Under each scan head of a laser weeder hangs a shelf that seals the beam's exit and carries an aiming camera.

From the exit's axis, at the head's flat underside, y toward the camera:
- M5 threads in the head at (-45, -30) and (-15, -30).
- A window 38.1 across and 4 thick, sealed against the head by an O-ring of 32 × 2.5.
- The swinging beam leaves the head by a hole of 30, and 8 lower it needs a clear opening of at least 34.
- A rectangular aluminium tube, 70 × 40, is welded below, centred on the axis.
- A light mirror frame is screwed on from below at (±24, 38) with M4 screws.
- The camera, 130 g and 29 × 42, hangs with M5 screws at (0, 61) and (0, 83).

Dust and splashes come from below. The yearly need is 160.

The window decides the thickness. Its seat is 6 deep: 4 for the glass and 2 for the O-ring, squeezed to 80% of its cord. In an 8 mm plate that leaves a 2 mm ledge under the glass. The ledge's hole is 35, so the 38.1 window rests on a rim about 1.5 wide and the beam keeps its opening. Bolting the shelf up squeezes the ring, so the window needs no retainer.

The outline is laser cut from 6061-T6, which welds to the aluminium tube below; the seat is milled. The plate reaches y = 95 to back the whole camera, and is 92 wide to take in both the head's screws and the 70 tube.

The M4 holes are tapped right through, so the mirror frame comes off from below while window and camera stay put.

CAD program (CadQuery, mm):

```python
"""Camera shelf: z = 0 lies against the head, and the exit's axis is at x = 30, y = 0."""

import cadquery as cq

MIRROR_GAP = 30
SHELF_SCREWS, SHELF_T, SHELF_END, CAMERA_Y = [(-15, -30), (15, -30)], 8, 95, 72
CAMERA_SCREWS = [(MIRROR_GAP, CAMERA_Y - 11), (MIRROR_GAP, CAMERA_Y + 11)]
MIRROR_SCREWS = [(-24, 38), (24, 38)]
WINDOW_D, WINDOW_T, WINDOW_CORD = 38.1, 4, 2.5
WINDOW_SEAT = WINDOW_T + 0.8 * WINDOW_CORD
CLEAR = {3: 3.4, 4: 4.5, 5: 5.5, 6: 6.6, 8: 9, 10: 11, 14: 15.5, 16: 17.5}


def make_camera_shelf():
    return (
        cq.Workplane("XY")
        .polyline([(-24, -42), (68, -42), (68, SHELF_END), (-12, SHELF_END), (-24, 30)])
        .close()
        .extrude(-SHELF_T)
        .edges("|Z")
        .fillet(3)
        .faces(">Z")
        .workplane(origin=(0, 0, 0))
        .pushPoints([(MIRROR_GAP, 0)])
        .cboreHole(35, WINDOW_D + 0.2, WINDOW_SEAT)
        .pushPoints(SHELF_SCREWS + CAMERA_SCREWS)
        .hole(CLEAR[5])
        .pushPoints([(MIRROR_GAP + x, y) for x, y in MIRROR_SCREWS])
        .hole(4)
    )


result = make_camera_shelf()
```
